A column slides up and down in a socket and is set by hand from behind the case. One screw has to do three jobs: stop the column turning, limit its travel to 45 mm, and clamp it.

Distances are from the column's axis, in mm. The column, 25 across, has a keyway 4 wide and 49 long with round ends; its flat floor is at 11. The socket wall runs from 12.6 to 22.5 and is tapped M6 × 1. The rear wall of the case has an 8 mm hole, and its outer face is at 26.

When clamped, the column must carry 44 N downwards. Expect 300 N mm from finger and thumb. Eased by half a turn, the screw must still key the column; backed off a few turns, it must let it out. The instrument stands in a fume hood. Quantity: 1,000 a year.

The tip does the keying, so it is a plain dog, 3.96 mm across in the 4 mm keyway. With the 49 mm slot it gives 45 mm of travel. It is 2.5 mm long, which keeps the thread's end 1 mm off the column. The keyway is 1.5 mm deep, so half a turn still leaves 1 mm engaged, and two turns free the column.

At 300 N mm the screw presses with 300 / (0.2 × 6) = 250 N. At a friction of 0.15 on both sides of the column it holds 75 N against the 44 N needed.

The shank is 18 mm long, so the head stays 3 mm outside the rear wall. The head is 20 × 7 mm, knurled for the fingers. Brass turns easily, dog to head in one chucking, and nickel plating protects it in the hood.

CAD program (build123d, mm):

```python
"""Thumb screw. z = 0 is the dog's tip, 11 mm from the column's axis when clamped; +z runs out to the head."""

from build123d import *

KEYWAY_W = 4
THUMB_D, THUMB_H, THUMB_L, THUMB_DOG, THUMB_RELIEF = 20, 7, 18, 2.5, 1.5  # M6
THUMB_TIP = [(KEYWAY_W / 2 - 0.22, 0), (KEYWAY_W / 2 - 0.02, 0.2), (KEYWAY_W / 2 - 0.02, THUMB_DOG), (2.3, THUMB_DOG), (3, THUMB_DOG + 0.7)]
THUMB_NECK = [(3, THUMB_L - THUMB_RELIEF), (2.3, THUMB_L - THUMB_RELIEF), (2.3, THUMB_L)]
THUMB_HEAD = [(THUMB_D / 2 - 0.5, THUMB_L), (THUMB_D / 2, THUMB_L + 0.5), (THUMB_D / 2, THUMB_L + THUMB_H - 0.5), (THUMB_D / 2 - 0.5, THUMB_L + THUMB_H)]
profile = [(0, 0), *THUMB_TIP, *THUMB_NECK, *THUMB_HEAD, (0, THUMB_L + THUMB_H)]

with BuildPart() as piece:
    with BuildSketch(Plane.XZ):
        Polygon(*profile, align=None)
    revolve(axis=Axis.Z)

result = piece.part
```
